Grippers bolt to this last piece of a robot arm, which also houses a 50 mm round circuit board and an M12 tool socket. The board has four notches of 6.5 mm radius, centred on a 50 mm circle at 45°, and stands on two M2.5 spacers on a 41 mm circle at 0° and 180°. From the joint's seam plane, the ISO 9409-1-50-4-M6 face lies 27.5 mm down, with its dowel hole and the socket both at 270°; the socket screws in radially by an M14x1 thread 8 mm long. Above the plane the joint's output offers a 59.92 mm rim, four M2.5 threads on a 50 mm circle at 45°, and a slot for a 3 mm pin at 35° on a 54.4 mm circle. The fixed skin above is 74 mm across with a 71 mm bore, and begins 0.5 mm above the plane. The joint gives 19 N m at peak and the load is 3.5 kg, 50 mm off the face. Yearly need: 1,000.

Both the output's screws and the tool's M6 threads sit on the same 50 mm circle at 45°, so I put them in the same holes. Each M6 thread is 10 mm deep; below it a 5 mm bore takes an M2.5 screw's head, which bears on 4 mm of metal. Four screws at about 2.2 kN hold 4 × 2.2 kN × 0.15 × 25 mm = 33 N m, above the 19 N m peak.

A collar 3 mm deep, bored to 59.95 mm, centres the flange on the rim. The 3 mm pin only sets its angle.

A 53 mm pocket holds the board and leaves a 10 mm post round each screw. Its floor leaves 2 mm under the tool's 31.5 mm recess. The socket screws in from a flat seat on the side.

6061-T6 is turned, so that pilot, recess and boss are round; pocket, seat and holes are milled, and the whole is anodised. The face also has a shallow 17 × 6.5 mm window.

The part in FreeCAD (millimetres):

```python
"""Tool flange."""

import math
import FreeCAD as App
import Part
from FreeCAD import Vector

TOOL_DROP = 97
SEAM = 1
PLAY = 0.03
SLIP = 0.08
LEAD_IN = 0.5
PITCH = {2.5: 0.45, 6: 1, 14: 1}
BARREL, CASING = 74, 60
SPIGOT = BARREL - 4
TOOL_CIRCLE = 50
J7_TURN = -60
DOWEL, DOWEL_LENGTH, DOWEL_CIRCLE, DOWEL_ANGLE = 3, 8, 54.4, 95  # between the J7 output and the tool flange


def spaced(count, first=0):
    return [first + 360 * k / count for k in range(count)]


def polar(d, angle, z=0):
    """The point at that angle on a circle of diameter d."""
    return Vector(d / 2 * math.cos(math.radians(angle)), d / 2 * math.sin(math.radians(angle)), z)


TOOL_FACE = 69.5 - TOOL_DROP  # the J7 seam lies 69.5 below the wrist
TOOL_BOSS, TOOL_RECESS, TOOL_STEP, TOOL_THREAD, TOOL_DOWEL = 63, 31.5, 6, 10, 6  # ISO 9409-1-50-4-M6
TOOL_WINDOW, TOOL_WINDOW_DEPTH = (17, 6.5, 2.5, 23), 1  # length, width, corner, radius
TOOL_POCKET, TOOL_FLOOR, TOOL_POST, TOOL_CORNER, TOOL_PILOT, TOOL_GRIP = 53, -19.5, 10, 4.2, 3, 4
TOOL_SOCKET_AT = -11
TOOL_SOCKET_FACE = 72
TOOL_SOCKET = 14
TOOL_BOARD_CIRCLE = 41


def broken(section):
    """A half section of (diameter, z) or (diameter, z, chamfer) corners, as points in the XZ plane with the chamfers cut."""
    corners, points = [Vector(c[0] / 2, 0, c[1]) for c in section], []
    for k, (corner, at) in enumerate(zip(section, corners)):
        sides = (corners[k - 1], corners[(k + 1) % len(corners)])
        points += [at + (side - at).normalize() * corner[2] for side in sides] if len(corner) > 2 else [at]
    return points


def turned(section):
    points = broken(section)
    face = Part.Face(Part.makePolygon(points + points[:1]))
    return face.revolve(Vector(0, 0, 0), Vector(0, 0, 1), 360)


def on_face(circle, z, angles, way):
    return [(polar(circle, a, z), Vector(0, 0, way)) for a in angles]


def on_rim(d, z, angles):
    return [(polar(d, a, z), polar(-2, a)) for a in angles]


def plain(spots, d, depth):
    return [Part.makeCylinder(d / 2, depth, at, way) for at, way in spots]


def tapped(spots, m, thread, through=False):
    holes = plain(spots, m, thread)
    return holes if through else holes + plain(spots, m - PITCH[m], thread + 3 * PITCH[m])


TOOL_RING = TOOL_FACE + TOOL_STEP


def tool_flange_section():
    pilot = CASING - SLIP + PLAY
    return [(0, TOOL_RING), (TOOL_RECESS, TOOL_RING), (TOOL_RECESS, TOOL_FACE, 1), (TOOL_BOSS, TOOL_FACE, 1), (TOOL_BOSS, TOOL_RING), (BARREL, TOOL_RING, LEAD_IN), (BARREL, -SEAM / 2, 0.3),
            (SPIGOT, -SEAM / 2), (SPIGOT, TOOL_PILOT, LEAD_IN), (pilot, TOOL_PILOT, LEAD_IN), (pilot, 0), (0, 0)]


def tool_flange_holes():
    """The screws that hold the flange lie at the bottom of the four M6 holes."""
    face = on_face(TOOL_CIRCLE, TOOL_FACE, spaced(4, 45), 1)
    holes = tapped(face, 6, TOOL_THREAD, through=True) + plain(face, 5, -TOOL_GRIP - TOOL_FACE) + plain(on_face(TOOL_CIRCLE, 0, spaced(4, 45), -1), 2.7, TOOL_GRIP)
    holes += tapped(on_face(TOOL_BOSS, TOOL_RING, (0, 180), 1), 6, TOOL_THREAD) + plain(on_face(TOOL_CIRCLE, TOOL_FACE, [270], 1), TOOL_DOWEL, TOOL_DOWEL)
    holes += tapped(on_face(TOOL_BOARD_CIRCLE, TOOL_FLOOR, (0, 180), -1), 2.5, 4.8) + plain(on_face(DOWEL_CIRCLE, 0, [DOWEL_ANGLE + J7_TURN], -1), DOWEL, DOWEL_LENGTH / 2)
    holes += plain(on_rim(BARREL, TOOL_SOCKET_AT, [270]), TOOL_SOCKET + 2.5, (BARREL - TOOL_SOCKET_FACE) / 2)
    return holes + tapped(on_rim(TOOL_SOCKET_FACE, TOOL_SOCKET_AT, [270]), TOOL_SOCKET, 11, through=True)


def tool_pocket():
    """A round pocket that leaves four posts, with rounded corners beside them."""
    inner = TOOL_POCKET / 2 - TOOL_CORNER  # from the axis to the centre of a corner's arc
    reach = TOOL_POST / 2 + TOOL_CORNER  # from a post's centre to the same
    post_at = TOOL_CIRCLE / 2
    swing = math.degrees(math.acos((inner ** 2 + post_at ** 2 - reach ** 2) / (2 * inner * post_at)))
    edges = []
    for angle in spaced(4, 45):
        post = polar(TOOL_CIRCLE, angle)
        corners = []
        for a in (angle - swing, angle + swing):
            centre = polar(2 * inner, a)
            rim = polar(TOOL_POCKET, a)
            side = post + (centre - post) * (TOOL_POST / 2 / reach)
            middle = centre + ((rim - centre) + (side - centre)).normalize() * TOOL_CORNER
            corners.append((rim, middle, side))
        (rim1, middle1, side1), (rim2, middle2, side2) = corners
        edges += [
            Part.Arc(rim1, middle1, side1).toShape(),
            Part.Arc(side1, polar(TOOL_CIRCLE - TOOL_POST, angle), side2).toShape(),
            Part.Arc(side2, middle2, rim2).toShape(),
            Part.Arc(rim2, polar(TOOL_POCKET, angle + 45), polar(TOOL_POCKET, angle + 90 - swing)).toShape(),
        ]
    return Part.Face(Part.Wire(edges)).extrude(Vector(0, 0, TOOL_FLOOR))


def tool_window():
    length, width, corner, radius = TOOL_WINDOW
    window = Part.makeBox(length, width, TOOL_WINDOW_DEPTH, Vector(-length / 2, radius - width / 2, TOOL_FACE))
    return window.makeFillet(corner, [e for e in window.Edges if e.BoundBox.ZLength > TOOL_WINDOW_DEPTH / 2])


flange = turned(tool_flange_section())
flange = flange.cut(tool_pocket())
for step in plain(on_face(TOOL_BOSS, TOOL_FACE, (0, 180), 1), TOOL_POST, TOOL_STEP):
    flange = flange.cut(step)
flange = flange.cut(tool_window())
for hole in tool_flange_holes():
    flange = flange.cut(hole)

result = flange.removeSplitter()
Part.show(result)
```
